Two of these go into each mower drive unit, so 50,000 a year. The part is a gear shaft: an acetal wheel turns it, and it turns the steel output gear. Peak torque is 2.3 N m; speed is 127 rpm, in grease.

It runs in two oiled bronze flange bushes of 6 mm bore, 6 mm long, with their flange faces 28.9 mm apart. Measure from the inner face:

- 3.7 to 10.05: output gear, 66 teeth, module 1, 20°, shift -0.3, centre 45.5 mm away. It slides into mesh from the inner side.
- 11.2 to 18.7: another wheel, 46.4 mm across, turns past with its centre 38.4 mm away.
- 19.7 to 27.7: the acetal wheel's teeth. It is pushed on from the outer end; its bore will follow your shaft. Keep the pressure on the acetal below 10 MPa.

The centre distance of 45.5 mm and the 66-tooth mate call for 25 teeth at module 1, with +0.3 shift to match. The teeth are 10 mm long, so they cover the mate's 6.35 mm face with room on both sides. The end that meets the sliding gear has a 0.6 mm chamfer.

Teeth and journals are one piece of 16MnCr5, turned, hobbed and case-hardened. The journals are then ground to 5.96 mm. Thrust faces 28.5 mm apart leave 0.4 mm of end play.

A 12 mm neck passes the other wheel. Its outer end has six round flutes for lobes in the acetal. A press fit alone could creep loose in plastic; flutes drive by shape. Each lobe takes 2,300 / (5.26 x 6) = 73 N on about 1.5 x 9 mm, or 5.4 MPa. An 8.5 mm collar beyond them keeps the flutes' ends off the bush.

CAD program (build123d, mm):

```python
"""Second pinion. Runs on its own journals; its neck passes the other wheel, and the acetal wheel drives its fluted end.
z points outward from the inner thrust face, 0.2 mm outward of the inner bush's flange face when the end play is shared evenly."""

import math
from build123d import *

ON_BASE = (Align.CENTER, Align.CENTER, Align.MIN)
LEAD_IN = 0.4
SLACK = 0.1
PRESSURE_ANGLE = 20
SECOND_PINION = dict(module=1, teeth=25, shift=0.3, backlash=0.06)


def slope(degrees):
    return math.tan(math.radians(degrees))


def polar(radius, degrees, centre=(0, 0)):
    return centre[0] + radius * math.cos(math.radians(degrees)), centre[1] + radius * math.sin(math.radians(degrees))


def tip_radius(gear):
    return gear["module"] * (gear["teeth"] / 2 + 1 + gear["shift"])


def root_radius(gear):
    return tip_radius(gear) - 2.25 * gear["module"]


SECOND_X, GEARS_END = 64, 92.5  # thrust faces, from the drive unit's middle
SECOND_JOURNAL = 6
JOURNAL_LONG = 6
JOURNAL_PLAY = 0.04
THRUST = 0.5
SECOND_COLLAR = 8.5
TOOTH_LEAD = 0.6  # chamfer on the ends of teeth that slide into mesh
SECOND_TEETH_LONG, SECOND_HUB, SECOND_FACE = 10, 12, 8
FLUTES, FLUTE_D, FLUTE_R = 6, 3.969, 6.5  # the acetal wheel's lobes drive them: 5.4 MPa at the peak's 2.3 N m
WHEEL_SETBACK = 0.5


def section(points):
    """Half a section (r, z) of a round piece, to revolve about z."""
    with BuildSketch(Plane.XZ) as sketch:
        Polygon(*points, align=None)
    return sketch.sketch


def toothed(gear, z=0):
    """The outline of an involute spur gear at height z, with a tooth on +x."""
    module, teeth = gear["module"], gear["teeth"]
    pitch, tip, root = module * teeth / 2, tip_radius(gear), root_radius(gear)
    base = pitch * math.cos(math.radians(PRESSURE_ANGLE))
    thick = module * (math.pi / 2 + 2 * gear["shift"] * slope(PRESSURE_ANGLE)) - gear["backlash"]

    def involute(r):
        angle = math.acos(min(base / r, 1))
        return math.tan(angle) - angle

    radii = [max(base, root) + (tip - max(base, root)) * k / 2 for k in range(3)]
    flank = [(r, math.degrees(thick / (2 * pitch) + involute(pitch) - involute(r))) for r in radii]
    edges, step, foot = [], 360 / teeth, flank[0][1]
    for middle in (k * step for k in range(teeth)):
        for way in (-1, 1):
            edges.append(Edge.make_three_point_arc(*[polar(r, middle + way * half) for r, half in flank]))
            if base > root:
                edges.append(Edge.make_line(polar(root, middle + way * foot), polar(base, middle + way * foot)))
        edges.append(Edge.make_three_point_arc(*[polar(tip, middle + way * flank[-1][1]) for way in (-1, 0, 1)]))
        edges.append(Edge.make_three_point_arc(*[polar(root, middle + turn) for turn in (foot, step / 2, step - foot)]))
    return Plane.XY.offset(z) * Face(Wire(edges))


def tooth_lead(gear, z, way):
    """Half the section of the chamfer on the ends of a gear's teeth at z, which face that way."""
    tip = tip_radius(gear)
    return section([(tip - TOOTH_LEAD, z), (tip + SLACK, z), (tip + SLACK, z - way * (TOOTH_LEAD + SLACK))])


def turned(steps):
    """Half the section of a solid shaft through steps (diameter, z)."""
    return section([(0, steps[0][1]), *[(d / 2, z) for d, z in steps], (0, steps[-1][1])])


SECOND_LONG = GEARS_END - SECOND_X
SECOND_WHEEL_X = GEARS_END - THRUST - WHEEL_SETBACK - SECOND_FACE
FLUTES_FROM = SECOND_WHEEL_X - WHEEL_SETBACK - SECOND_X


def journalled(journal, long, steps):
    """The steps (diameter, z) of a pinion's shaft: a journal, the steps between the thrust faces at 0 and long, a journal."""
    d = journal - JOURNAL_PLAY
    return [(d - 2 * LEAD_IN, -JOURNAL_LONG), (d, LEAD_IN - JOURNAL_LONG), (d, 0), *steps,
            (d, long), (d, long + JOURNAL_LONG - LEAD_IN), (d - 2 * LEAD_IN, long + JOURNAL_LONG)]


SECOND_TEETH = (THRUST, THRUST + SECOND_TEETH_LONG)
SECOND_STEPS = journalled(SECOND_JOURNAL, SECOND_LONG, [
    (SECOND_HUB, 0), (SECOND_HUB, SECOND_LONG - THRUST - LEAD_IN), (SECOND_HUB - 2 * LEAD_IN, SECOND_LONG - THRUST),
    (SECOND_COLLAR, SECOND_LONG - THRUST), (SECOND_COLLAR, SECOND_LONG)])

start, end = SECOND_TEETH
with BuildPart() as pinion:
    extrude(toothed(SECOND_PINION, start), end - start, dir=(0, 0, 1))
    revolve(tooth_lead(SECOND_PINION, start, -1), Axis.Z, mode=Mode.SUBTRACT)
    revolve(turned(SECOND_STEPS), Axis.Z)
    with Locations((0, 0, FLUTES_FROM)), PolarLocations(FLUTE_R, FLUTES):
        Cylinder(FLUTE_D / 2, SECOND_LONG, align=ON_BASE, mode=Mode.SUBTRACT)

result = pinion.part
```
